A robot's round base column has a large window in each flank. This part closes one flank against dust and fingers; two are needed per robot, 1,200 a year.

Heights are from the mounting face, angles from the robot's right side toward its front.

- Column: 150 mm diameter. Window from −19° to 32°, 70 to 225 mm high.
- The foot's top is at 16 mm. A wider ring, 154 mm in diameter, begins at 264.5 mm.
- A cable box joins the column at −43°. The two covers meet at the front, at 90°.
- M4 tapped holes, 6.5 mm deep, at −38° and 83°, each at 30 and 251 mm. The left flank is the mirror image.
- Nothing may stand out beyond the ring, except screw heads.
- No load but a hand's push. Visible, indoors.

The cover only has to close a window and look clean, so it is 1 mm DC01 sheet, laser cut and rolled to an inside radius of 75.1 mm. Its outside, at 76.1 mm, stays behind the ring's 77 mm.

It runs from 17 to 264 mm high, just clear of foot and ring, and from −42° to 89.7°. That leaves a seam of about 0.8 mm at the front.

The screw holes lie 13 mm from both ends, so the pattern is the same upside down. One piece therefore serves both flanks: the left one is turned end for end. The holes are 4.5 mm for M4.

The sheet is too limp to tumble, so its outer edges are brushed to R0.3 before painting. That takes off the burr and lets the paint hold there.

The part in CadQuery (millimetres):

```python
"""Column cover. One of two alike; the other is turned end for end."""

import math
import cadquery as cq


def polar(radius, degrees, centre=(0, 0)):
    return centre[0] + radius * math.cos(math.radians(degrees)), centre[1] + radius * math.sin(math.radians(degrees))


CLEARANCE = {3: 3.4, 4: 4.5, 5: 5.5, 6: 6.6, 8: 9}
COLUMN_R = 75
SKIN_R, SKIN_T, SKIN_BOTTOM, SKIN_TOP = COLUMN_R + 0.1, 1, 17, 264   # the column's two sheet covers
SKIN_FROM, SKIN_TO = -42, 89.7
SKIN_SCREW_IN, SKIN_SCREW_END = 7, 13                                # degrees from the middle of the front seam, mm from the ends
SKIN_SCREWS = [(a, z) for a in (SKIN_FROM + 4, 90 - SKIN_SCREW_IN) for z in (SKIN_BOTTOM + SKIN_SCREW_END, SKIN_TOP - SKIN_SCREW_END)]
BRUSHED = 0.3                  # the round that the brush leaves on the cover's outer edges


def radial(radius, degrees, z):
    """A workplane at a point around the column, facing outwards."""
    return cq.Workplane(cq.Plane(origin=(*polar(radius, degrees), z), xDir=(0, 0, 1), normal=(*polar(1, degrees), 0)))


cover = (
    cq.Workplane("XZ")
    .moveTo(SKIN_R, SKIN_BOTTOM)
    .lineTo(SKIN_R + SKIN_T, SKIN_BOTTOM)
    .lineTo(SKIN_R + SKIN_T, SKIN_TOP)
    .lineTo(SKIN_R, SKIN_TOP)
    .close()
    .revolve(SKIN_TO - SKIN_FROM, (0, 0), (0, 1))
    .rotate((0, 0, 0), (0, 0, 1), SKIN_FROM)
)
cover = cover.faces().sort(lambda f: f.Area())[-1].edges().fillet(BRUSHED)

for a, z in SKIN_SCREWS:
    cover = cover.cut(radial(SKIN_R - SKIN_T, a, z).circle(CLEARANCE[4] / 2).extrude(3 * SKIN_T))

result = cover
```
